- Rigid seat for a rubber pad and a microplate in a centrifuge carrier; also stands on a bench. 4,000 a year, under 120 g.
- Datum: centre of the carrier floor, z up.
- Pad: 127.5 x 85.3 mm, underside at z 13.8, 0.5 mm play a side; a Ø3 stub may stand 0.4 mm proud at its centre.
- Plate: 127.76 x 85.48 mm ±0.25, corners from R1.6, z 16 to 30.35. Nominal shift 0.5 mm at most; top 5 mm free.
- Carrier: 135 x 103.5 mm inside, corners cut 21 x 7.5 mm, walls 18 mm high; fingers grip above them.
- Carrier floor: flat to x ±56, y ±37, then rising 41° at ends (within y ±29) and 35° at sides (within x ±48). Elsewhere flat to x ±60.5, y ±44.5.
- Load: 4.9 kN down over the central 101 x 65 mm, plus the 40 g pad and own weight at 20,550 m/s².
- Wiped with 70% ethanol or dilute bleach.

The load presses straight down over a wide area, and the mass limit rules out a solid block. So a 3 mm floor sits on an open grid of webs, mostly 1.6 mm at the tip and 2 mm at the root, injection moulded in polycarbonate. The cells inside the grid open downward with 1° of draft.

The pocket is 128.5 x 86.3 mm at the floor. Its R2.3 corners clear the largest plate with R1.6 corners by about 0.1 mm. The rim ends at z 24, which leaves 6.35 mm of plate free and 5.4 mm of rim above the ledges to grip.

Ledges widen the body to 102 mm, so the carrier's walls locate it with 0.75 mm a side. Rib ends slope at the carrier's angles, about 1 mm clear when measured level, and four corner feet reach into its flat corners for a steady stand.

The sprue is at the floor's centre. Milling it away leaves a Ø10 recess, 0.5 mm deep, which takes the pad's stub.

The part in build123d (millimetres):

```python
"""Tray."""

from itertools import pairwise
from math import radians, tan
from build123d import *

HEIGHT = 24
LEDGE_TOP = 18.6  # the mould parts here
LEDGE_UNDER = 14.8
FLOOR_TOP = 13.8
FLOOR_UNDER = 10.8
SKIRT_UNDER = 10.5
WALL_UNDER = 9.2
NEST_L, NEST_W = 128.5, 86.3  # SBS nest for an ANSI/SLAS 1 plate
NEST_R = 2.3
RIM_R = 4
FLOOR_R = 0.5
WALL = 2.5
LEAD_IN = 0.6
DRAFT = 0.5
ROOT_R = 0.8
BLEND_R = 1
SPOT_D, SPOT_DEPTH, SPOT_R = 10, 0.5, 0.2  # spot face where the sprue stood, with room for the pad's sprue stub
LENGTH, RIM_W = NEST_L + 2 * WALL, NEST_W + 2 * WALL
WIDTH = 102
CORNER_CUT, CORNER_ANGLE = 20, 20  # shallow enough to leave 2 of wall at the pocket's corners
LEDGE_R, SKIRT_R = 16, 5
SKIRT_LEAN = 15  # from the floor down, so that the end wall keeps its thickness
RIB = 2.8
WEB, WEB_DRAFT = 1.6, 1  # the ribs where they run under the floor
RIB_EDGE_R = 0.6
CROSS_RIBS = (12, 22.2, 45, 54.4)  # each side of the middle
LONG_PITCH = 20
CELL_R = 1.2
SIDE_KNEE, SIDE_RAMP = 10.5, 35  # height and angle at which a rib's end turns inward
END_KNEE, END_RAMP = 9, 41
KNEE_R = 3
FOOT_X, FOOT_R = 59.5, 1.2
TOE_Y = 43.5  # where the foot begins to slope up
SILL_Y = 35.3  # a long rib that joins the cross ribs where they leave the carrier's floor
PAST = 70  # open bays and slopes run out here


def slope(angle):
    return tan(radians(angle))


def ramp(plane, knee, height, angle, reach, start=0):
    """A wedge that slopes the rib tips up through a knee, out to reach each side of the plane."""
    toe = knee - height / slope(angle)
    with BuildPart() as wedge:
        with BuildSketch(plane):
            Polygon((toe, 0), (PAST, 0), (PAST, (PAST - toe) * slope(angle)), align=None)
            split(bisect_by=Plane.YZ.offset(start))
        extrude(amount=reach, both=True)
    return wedge.part


def deck():
    """The solid tray below its rim, with the slopes and the foot of one quarter."""
    x, y = LENGTH / 2, WIDTH / 2
    knee = x - (FLOOR_TOP - END_KNEE) * slope(SKIRT_LEAN)
    parting = Plane.XY.offset(LEDGE_TOP)
    with BuildPart() as body:
        with BuildSketch(parting):
            Polygon((0, 0), (x, 0), (x, y - CORNER_CUT * slope(CORNER_ANGLE)), (x - CORNER_CUT, y), (0, y), align=None)
            mirror(about=Plane.XZ)
            mirror(about=Plane.YZ)
        extrude(amount=-LEDGE_TOP)
        draft(body.faces().filter_by(Axis.Z, reverse=True), parting, -DRAFT)
        add(ramp(Plane.XZ, x, FLOOR_TOP, 90 - SKIRT_LEAN, PAST), mode=Mode.SUBTRACT)
        corners = body.edges().filter_by(Plane.XY, reverse=True)
        fillet([e for e in corners if abs(e.center().Y) > RIM_W / 2], LEDGE_R)
        fillet([e for e in corners if abs(e.center().Y) < RIM_W / 2], SKIRT_R)

        # The ribs slope up to skirt and ledge; the corner foot stands out of both slopes
        add(ramp(Plane.XZ, knee, END_KNEE, END_RAMP, PAST, FOOT_X), mode=Mode.SUBTRACT)
        fillet(body.faces(Select.LAST).filter_by(Axis.X).edges().filter_by(Axis.Y), FOOT_R)
        add(ramp(Plane.XZ, knee, END_KNEE, END_RAMP, 1.5 * LONG_PITCH), mode=Mode.SUBTRACT)
        add(ramp(Plane.YZ, TOE_Y, 0, SIDE_RAMP, PAST), mode=Mode.SUBTRACT)
        add(ramp(Plane.YZ, y, SIDE_KNEE, SIDE_RAMP, sum(CROSS_RIBS[-2:]) / 2), mode=Mode.SUBTRACT)
        fillet(body.edges(Select.NEW).filter_by(Axis.X).sort_by(Axis.Z)[-1], KNEE_R)
    return body.part


def cell(xs, ys, top, taper=DRAFT):
    """A drafted, rounded room between ribs, open downward."""
    with BuildPart() as room:
        with BuildSketch(Plane.XY.offset(-1)), Locations((sum(xs) / 2, sum(ys) / 2)):
            RectangleRounded(xs[1] - xs[0], ys[1] - ys[0], CELL_R)
        extrude(amount=top + 1)
        draft(room.faces().filter_by(Axis.X), Plane.XY, taper)
        fillet(room.edges().group_by(Axis.Z)[-1], ROOT_R)
    return room.part


def gaps(ribs, thickness=RIB):
    """The spans between neighbouring ribs."""
    return [(a + thickness / 2, b - thickness / 2) for a, b in pairwise(ribs)]


def bays():
    """The rooms between the rib ends of one quarter."""
    *columns, end = gaps([-CROSS_RIBS[0], *CROSS_RIBS, PAST])
    rows = gaps([0, LONG_PITCH, 2 * LONG_PITCH, PAST])
    with BuildPart() as rooms:
        for xs in columns:
            add(cell(xs, (SILL_Y + RIB / 2, NEST_W / 2), FLOOR_UNDER))  # outside the sill
            add(cell(xs, (rows[1][1], WIDTH / 2), WALL_UNDER))  # under the long wall
            add(cell(xs, (RIM_W / 2, PAST), LEDGE_UNDER))  # under the ledge
        add([cell(end, ys, SKIRT_UNDER) for ys in rows])  # under the skirt
    return rooms.part


def blends(deck_top):
    """The radii between the long walls and the ledges, which run out at the deck's cut corners."""
    y, high = RIM_W / 2, HEIGHT - LEDGE_TOP
    with BuildPart() as strips:
        with BuildSketch(Plane.YZ) as section:
            Polygon((NEST_W / 2, LEDGE_UNDER), (WIDTH / 2, LEDGE_TOP), (y, LEDGE_TOP), (y - high * slope(DRAFT), HEIGHT), align=None)
            fillet(section.vertices().sort_by_distance((y, LEDGE_TOP))[0], BLEND_R)
        extrude(amount=LENGTH / 2 - RIM_R, both=True)
        mirror(about=Plane.XZ)
        extrude(deck_top, amount=2 * BLEND_R, mode=Mode.INTERSECT)
    return strips.part


with BuildPart() as tray:
    add(deck())
    add(bays(), mode=Mode.SUBTRACT)
    fillet(tray.edges(Select.NEW), RIB_EDGE_R)

    # Thin webs with flat tips under the floor; 3 mm ejector pins push on their crossings
    for xs in gaps([-CROSS_RIBS[0], *CROSS_RIBS], WEB):
        add([cell(xs, ys, FLOOR_UNDER, taper=WEB_DRAFT) for ys in gaps([0, LONG_PITCH, SILL_Y], WEB)], mode=Mode.SUBTRACT)
    for plane in (Plane.YZ, Plane.ZX):
        split(bisect_by=plane)
        mirror(about=plane)

    # Rim, level all round, and pocket
    add(blends(tray.faces().sort_by(Axis.Z)[-1]))
    with BuildSketch(Plane.XY.offset(LEDGE_TOP)):
        RectangleRounded(LENGTH, RIM_W, RIM_R)
    extrude(amount=HEIGHT - LEDGE_TOP, taper=DRAFT)
    with BuildSketch(Plane.XY.offset(HEIGHT)):
        RectangleRounded(NEST_L, NEST_W, NEST_R)
        offset(amount=(HEIGHT - FLOOR_TOP) * slope(DRAFT))
    extrude(amount=FLOOR_TOP - HEIGHT, taper=DRAFT, mode=Mode.SUBTRACT)
    fillet(tray.edges(Select.LAST).group_by(Axis.Z)[0], FLOOR_R)
    fillet(tray.edges().group_by(Axis.Z)[-1], LEAD_IN)
    with Locations((0, 0, FLOOR_TOP)):
        Hole(SPOT_D / 2, SPOT_DEPTH)
    fillet(tray.edges(Select.LAST).sort_by(Axis.Z)[0], SPOT_R)

result = tray.part
```
